This part closes the underside of a machine's base cabinet and carries its service connections. Positions are x, y in mm from the cabinet's centre.

- Frame: it lies on 60 mm wide rails whose inner faces are 545 from the centre on all sides. Cross rails run along x at y -200 and 350. Legs 60 square stand at (±575, ±575).
- Room: lift-off panels begin 585 from the centre.
- Air: a 120 mm fan at (-380, -380) and an outlet filter at (-385, 465), each on four M4 screws 105 apart.
- M16 fittings: (385, 500), (-250, -470), (-300, 500), (-240, 500). M14 air inlet: (470, 270).
- Two uprights with the control gear stand on it at (±435, 350).
- Indoors, occasional drips.
- 40 a year.

The heavy load, the control gear's uprights, stands right over the cross rail at y 350. The floor itself carries only a fan and fittings, so 1.5 mm sheet is enough. I choose 304 stainless for the drips, laser cut flat with no folds.

At 1,130 mm square it laps 20 mm onto each outer rail, which gives a ledge to weld on, and stays 20 mm short of the panels. The corners are notched to clear the legs by 1 mm.

At fan and filter I cut seven slots of 90 x 6 mm instead of one large opening. The 8 mm webs between them keep the sheet stiff and keep fingers from the fan, and about 37 cm² stays open at each place. Fixing holes are 4.5 mm for M4. The fittings get 16.5 and 14.5 mm, half a millimetre over their threads.

The model, in build123d:

```python
"""Floor."""

from build123d import *

CLEAR = {3: 3.4, 4: 4.5, 5: 5.5, 6: 6.6, 8: 9, 10: 11}
BASE_SIDE = 1210
BASE_TUBE = 60
BASE_AXIS = (BASE_SIDE - BASE_TUBE) / 2
FLOOR_SIDE, FLOOR_T = 1130, 1.5
FAN_AT = (-380, -380)
FAN_PITCH = 105
VENT_AT, VENT_SLOT, VENT_PITCH, VENT_COUNT = (-385, 465), (90, 6), 14, 7  # the air leaves through a filter, beside the control gear
MAINS_AT, AIR_IN_AT, AIR_IN_D = (385, 500), (470, 270), 14  # in the floor
BOWL_SOCKET_AT, REFILL_SOCKET_AT = ((-250, -470), (-300, 500)), (-240, 500)  # for the tube bowl, the cap bowl and the product's supply valve


def corners(w, h, centre=(0, 0)):
    return [(centre[0] + i * w / 2, centre[1] + j * h / 2) for i in (-1, 1) for j in (-1, 1)]


CUT = Mode.SUBTRACT


def holes(d, places, depth=None):
    with Locations(*places):
        Hole(d / 2, depth)


with BuildPart() as floor:
    with BuildSketch():
        Rectangle(FLOOR_SIDE, FLOOR_SIDE)
        with Locations(*corners(2 * BASE_AXIS, 2 * BASE_AXIS)):
            Rectangle(BASE_TUBE + 2, BASE_TUBE + 2, mode=CUT)
        with Locations(FAN_AT, VENT_AT), GridLocations(VENT_PITCH, 0, VENT_COUNT, 1):
            SlotOverall(*VENT_SLOT, rotation=90, mode=CUT)
    extrude(amount=FLOOR_T)
    holes(CLEAR[4], [at for centre in (FAN_AT, VENT_AT) for at in corners(FAN_PITCH, FAN_PITCH, centre)])
    holes(16.5, [MAINS_AT, *BOWL_SOCKET_AT, REFILL_SOCKET_AT])
    holes(AIR_IN_D + 0.5, [AIR_IN_AT])

result = floor.part
```
